The right cheek of a robot's camera head needs a trim panel. It covers the joint between the head's shell and its face, and should give the large smooth side some relief.

Measure from the tilt axis, y forward and z up, seen from the side. The joint is a vertical line at y = 101. A curved light strip borders the panel above and behind; the strip's inner edge is an arc of 328 mm radius about y = 223, z = −252. The hood above ends at y = 108. Below z = −18 the shell stays bare.

The panel's outside continues the head's own surface, which is double curved and about 82 mm from the centre plane. The shell beneath lies 2.4 mm under that surface. No load beyond a wiping cloth. 60 a year.

With a double-curved skin and no load, the process follows from the number: at 60 a year a mould doesn't pay, so the panel is printed in PA12 and painted.

It is 2.2 mm thick. That fills the 2.4 mm step down to the shell and leaves 0.2 mm for adhesive, so the outside runs on from the head's surface. No screws show.

The rear edge is an arc of 327.7 mm radius, 0.3 mm clear of the light strip. The front edge stands at y = 108, level with the hood's, and so laps 7 mm over the joint. The panel is about 114 mm long and 73 mm high.

For relief I cut five grooves, concentric with the light strip and 10 mm apart. They are 2.4 mm wide and 1 mm deep, which leaves 1.2 mm of wall behind them. They stop 8 mm above the lower edge and short of the front edge, so both edges stay plain and stiff.

CAD program (CadQuery, mm):

```python
"""Right ribbed panel, where it sits on the robot: x to the right, y forward, z up from the floor. The tilt axis lies at y = -105, z = 568."""

import cadquery as cq

HEAD_ROWS = [  # y, half width, bottom, top
    (18, 66, 548, 684), (18, 76, 538, 694), (11, 80, 534, 698), (-4, 81, 532, 700), (-34, 82, 531, 699), (-80, 82, 533, 687),
    (-128, 80, 541, 668), (-175, 77, 553, 648), (-205, 73, 565, 634), (-218, 63, 578, 626), (-218, 47, 592, 613)]
HOOD_WALL = 2.2
ARC_CENTRE, ARC_R, ARC_W, ARC_FOOT = (118, 316), 335, 7, 550  # the light arc, seen from the side


def mix(a, b, t):
    return a + (b - a) * t


def fair(rows, mirrored=()):
    """Rows on the cubic spline that the given rows control. It runs on through both ends into its mirror image if some columns are mirrored."""
    def beyond(row, end):
        return [(-v if k in mirrored else v) if mirrored else 2 * e - v for k, (v, e) in enumerate(zip(row, end))]
    rows = [beyond(rows[1], rows[0]), *rows, beyond(rows[-2], rows[-1])]
    return [row for a, b, c in zip(rows, rows[1:], rows[2:])
            for row in ([(u + 6 * v + w) / 8 for u, v, w in zip(a, b, c)], [(v + w) / 2 for v, w in zip(b, c)])][:-1]


def tangents(line):
    """A line is the right half of a closed curve, from the centre plane round to the centre plane."""
    ends = [cq.Vector(-line[1].x, line[1].y, line[1].z), *line, cq.Vector(-line[-2].x, line[-2].y, line[-2].z)]
    return [(b - a).normalized() for a, b in zip(ends, ends[2:])]


def sunk(lines, depth):
    """The lines of the surface that lies depth under the given one, without the first and the last, which lie within the flat ends."""
    result = []
    for before, line, after in zip(lines, lines[1:], lines[2:]):
        moved = []
        for a, p, b, t in zip(before, line, after, tangents(line)):
            m, n = t.cross(p - a).normalized(), t.cross(b - p).normalized()
            moved.append(p - (m + n) * (depth / (1 + m.dot(n))))
        result.append(moved)
    return result


def ring(line):
    """The closed curve through a line and its mirror image."""
    points = [*line, *(cq.Vector(-p.x, p.y, p.z) for p in line[-2:0:-1])]
    return cq.Wire.assembleEdges([cq.Edge.makeSpline(points, periodic=True, parameters=list(range(len(points) + 1)))])


def skin(lines):
    """A solid lofted through the lines: straight at both ends, but flowing through all lines between."""
    rings = [ring(line) for line in lines]
    faces = [cq.Face.makeFromWires(rings[0]), cq.Face.makeFromWires(rings[-1])]
    for part, ruled in ((rings[:2], True), (rings[1:-1], False), (rings[-2:], True)):
        loft = cq.Solid.makeLoft(part, ruled)
        faces += [face for face in loft.Faces() if face.geomType() != "PLANE"]
    return cq.Solid.makeSolid(cq.Shell.makeShell(faces)).fix()


def head_body(depth=0):
    lines = []
    for y, w, low, high in fair(HEAD_ROWS):
        k, soft = (high - low) / 165, min(max(-y / 150, 0), 1)
        half = [(0, low), (w * 0.4, low), (w * mix(0.68, 0.6, soft), low), (w * 0.84, low + k * mix(8, 4, soft)), (w * 0.99, low + k * 20),
                (w, low + k * mix(30, 46, soft)), (w, low + k * 80), (w * 0.96, low + k * mix(125, 115, soft)), (w * mix(0.84, 0.8, soft), high - k * mix(5, 14, soft)), (w * 0.42, high), (0, high)]
        lines.append([cq.Vector(x, y, z) for x, z in fair(half, mirrored=(0,))])
    return cq.Workplane(obj=skin(sunk(lines, depth)))


def arc_disc(radius):
    return cq.Workplane("YZ", origin=(50, *ARC_CENTRE)).circle(radius).extrude(50)


def side_block(front, foot):
    """A block over the head's right side, behind front and above foot."""
    return (
        cq.Workplane("YZ", origin=(50, 0, 0))
        .moveTo(-130, foot)
        .rect(front + 130, 700 - foot, centered=False)
        .extrude(50)
    )


def make_right_ribbed_panel():
    field = side_block(-4, ARC_FOOT + 8).cut(head_body(1))
    panel = (
        side_block(3, ARC_FOOT)
        .intersect(arc_disc(ARC_R - ARC_W - 0.3))
        .intersect(head_body())
        .cut(head_body(HOOD_WALL))
    )
    for r in range(ARC_R - 18, ARC_R - 60, -10):
        panel = panel.cut(arc_disc(r + 1.2).cut(arc_disc(r - 1.2)).intersect(field))
    return panel


result = make_right_ribbed_panel()
```
